Two of these hold up the electronics hull of an underwater vehicle and tie its left and right decks together; the hull is a tube 110 mm across, whose axis is the datum. A strap closes over the top half with M4 screws 65.2 mm either side of the axis, and needs a 0.5 mm gap at the joint to clamp. Below, the part bolts flat against two lugs under the decks, with M4 threads 58 mm either side and 36 mm under the axis, and it has to pass between the decks' edges, 70 mm either side. Each sees 65 N downward in a lifting shock, in sea water, and 80 are made a year.

A saddle of one constant outline can be milled from plate, so this is 12 mm aluminium 6061-T6, hard anodised against the sea.

The saddle has the tube's own 55 mm radius and stops 0.25 mm under the axis, half of the strap's gap. Its upper part is 139 mm wide and passes the decks with 0.5 mm each side. Here the strap's M4 threads go down 11 mm. Lower down the sides step in, and 4.5 mm holes take the screws into the lugs.

Under the tube 6.5 mm of metal remains. Taken as a beam between the lug screws, 116 mm apart, it sees 65 x 116/4 = 1.9 N m, and 1,900/(12 x 6.5²/6) = 22 MPa. That is far below the alloy's yield, and the arc is stiffer than the straight beam assumed.

The part in CadQuery (millimetres):

```python
"""Upper cradle."""

from math import radians, tan
import cadquery as cq

MAIN = dict(tube=110, mouth=104.5, seat=103, lip=120, circle=111, bore=80, seal=88, length=325, front=-182, z=202, locks=(90, 210, 330), lock=8)
CLAMP_T = 12
CLAMP_GAP = 0.5
EAR_W = 14.5
STRAP_SCREW = 10.2
SHOULDER_DROP, LUG_SCREW = 43, (58, -36)  # below the hull's axis
PITCH = {2: 0.4, 2.5: 0.45, 3: 0.5, 4: 0.7, 5: 0.8, 6: 1, 8: 1.25, 10: 1.5}
TAP_DRILL = {2: 1.6, 2.5: 2.05, 3: 2.5, 4: 3.3, 5: 4.2, 6: 5, 8: 6.8, 10: 8.5}
CLEAR = {2: 2.4, 2.5: 2.9, 3: 3.4, 4: 4.5, 5: 5.5, 6: 6.6, 8: 9}


def both_sides(half):
    return [*half, *((-x, y) for x, y in reversed(half))]


def drilled_depth(d, thread):
    return thread + 2 * PITCH[d]


def tap(d, depth):
    """A blind tapped hole with the drill's point, down along -Y, as a solid to subtract."""
    drill, drilled = TAP_DRILL[d] / 2, drilled_depth(d, depth)
    return (
        cq.Workplane("XY")
        .polyline([(0, 0), (d / 2, 0), (d / 2, -depth), (drill, -depth), (drill, -drilled), (0, -drilled - drill / tan(radians(59)))])
        .close()
        .revolve(360, (0, 0), (0, 1))
    )


CRADLE_THREAD = 11

r, top = MAIN["tube"] / 2, -CLAMP_GAP / 2
# corners (x, y, radius)
corners = [(r + EAR_W, -22, 3), (r + 9, -28, 4.5), (r + 9, -SHOULDER_DROP, 5), (43, -SHOULDER_DROP, 6), (25, -r - 6.5, 50)]

cradle = (
    cq.Workplane("XY")
    .polyline(both_sides([(r + EAR_W, top), *((x, y) for x, y, _ in corners)]))
    .close()
    .extrude(CLAMP_T / 2, both=True)
)
for x, y, radius in corners:
    cradle = (
        cradle.edges("|Z")
        .filter(lambda e: abs(abs(e.Center().x) - x) < 0.01 and abs(e.Center().y - y) < 0.01)
        .fillet(radius)
    )

# the hull's seat and the lug screws
cradle = cradle.cut(cq.Workplane("XY").circle(r).extrude(CLAMP_T / 2, both=True))
cradle = cradle.cut(
    cq.Workplane("XY")
    .pushPoints([(s * LUG_SCREW[0], LUG_SCREW[1]) for s in (-1, 1)])
    .circle(CLEAR[4] / 2)
    .extrude(CLAMP_T / 2, both=True)
)

# the strap screws
for s in (-1, 1):
    cradle = cradle.cut(tap(4, CRADLE_THREAD).translate((s * (r + STRAP_SCREW), top, 0)))

result = cradle
```
